Design the tyre for a classroom robot car that runs on smooth floors and printed mats. The finished wheel is to be 64 to 66 mm in diameter and 15 mm wide.

The rim is rigid plastic. Counting from the wheel's outer face, it has a 53 mm diameter seat from 0 to 2.5 mm, a raised 60 mm seat from 2.5 to 12.5, and a 53 mm seat again from 12.5 to 15. Pupils fit the tyre by hand and should be able to take it off again.

The motor can put 0.078 N m through the wheel, and the tyre must not creep round the rim. Each wheel carries about 2 N. Yearly need: 2,000.

Grip on smooth floors and fitting by hand both point to a soft, stretchy material: natural rubber, moulded in one piece.

- Two beads, 2.5 mm wide, drop on either side of the raised seat and keep the tyre from walking off. To pass that seat they stretch from 51.7 to 60 mm, or 16 %.
- All inner diameters are moulded 1.3 mm under the rim's, a little over 2 %. With rubber of about 2 MPa modulus and a section of 50 mm², that tension presses on the three seats with 2π × 2 × 0.022 × 50 = 14 N, or some 8 N of friction at a coefficient of 0.6. The motor's torque needs 0.078 / 0.030 = 2.6 N.
- The tyre is moulded 64 mm across and grows to about 65 mm when stretched on. The crown is flat for 5.2 mm, and the shoulders fall away by 0.7 mm.
- The tread repeats 30 times round, with grooves up to 0.7 mm deep. Four segments of the mould form it and draw outward; the tyre is then stretched off the core.

The model, in CadQuery:

```python
"""Tyre. Its axis is z; the origin lies in the middle of its width, 7.5 mm in from the wheel's outer face."""

import math
import cadquery as cq

TYRE_R = 32
TYRE_W = 15
TYRE_WALL = 2.5
TYRE_SHOULDER_R, CROWN_W, TREAD_DEPTH, TREAD_PITCHES = 31.3, 5.2, 0.7, 30
RIM_R = 26.5
BAND_R, TYRE_STRETCH = 30, 0.65  # the band under the tread; bed and beads are moulded over 2 % under their seats


def tread_grooves(floor):
    """The grooves of one shoulder block, x round the tyre and y out from the edge of the crown."""
    pitch, out = 2 * math.pi * TYRE_R / TREAD_PITCHES, TYRE_W / 2 - CROWN_W / 2 + 1
    slash = (
        cq.Workplane(floor)
        .polyline([(-0.6, out), (-0.6, 0.5), (-1.3, -1.5), (-0.7, -1.5), (0.6, 0.5), (0.6, out)])
        .close()
        .extrude(2)
    )
    outer = cq.Sketch().rect(3.3, 2 * (out - 1.7)).vertices().fillet(0.7)
    inner = cq.Sketch().rect(2.1, 2 * (out - 2.3)).vertices().fillet(0.3)
    loop = cq.Workplane(floor).center(pitch / 2, out).placeSketch(outer).extrude(2)
    island = cq.Workplane(floor).center(pitch / 2, out).placeSketch(inner).extrude(2)
    return slash.union(loop.cut(island))


half, crown, lip = TYRE_W / 2, CROWN_W / 2, TYRE_W / 2 - TYRE_WALL
bead, bed = RIM_R - TYRE_STRETCH, BAND_R - TYRE_STRETCH
floor = cq.Plane(
    origin=(TYRE_R - TREAD_DEPTH, 0, crown),
    xDir=(0, 1, 0),
    normal=(half - crown, 0, TYRE_R - TYRE_SHOULDER_R),
)
grooves = tread_grooves(floor)
grooves = grooves.union(grooves.rotate((0, 0, 0), (1, 0, 0), 180))

tyre = (
    cq.Workplane("XZ")
    .polyline([
        (bead, -half), (TYRE_SHOULDER_R, -half), (TYRE_R, -crown), (TYRE_R, crown), (TYRE_SHOULDER_R, half), (bead, half),
        (bead, lip), (bed, lip), (bed, -lip), (bead, -lip),
    ])
    .close()
    .revolve(360, (0, 0, 0), (0, 1, 0))
    .edges("%CIRCLE")
    .filter(lambda e: abs(e.radius() - TYRE_SHOULDER_R) < 0.01)
    .fillet(0.5)
)
rings = (
    cq.Workplane("XZ")
    .pushPoints([(TYRE_R, z) for z in (-crown, 0, crown)])
    .rect(2 * TREAD_DEPTH - 0.4, 0.6)
    .revolve(360, (0, 0, 0), (0, 1, 0))
)
tread = (
    cq.Workplane("XY")
    .polarArray(0, 0, 360, TREAD_PITCHES)
    .eachpoint(lambda loc: grooves.val().moved(loc), True)
)

result = tyre.cut(rings).cut(tread)
```
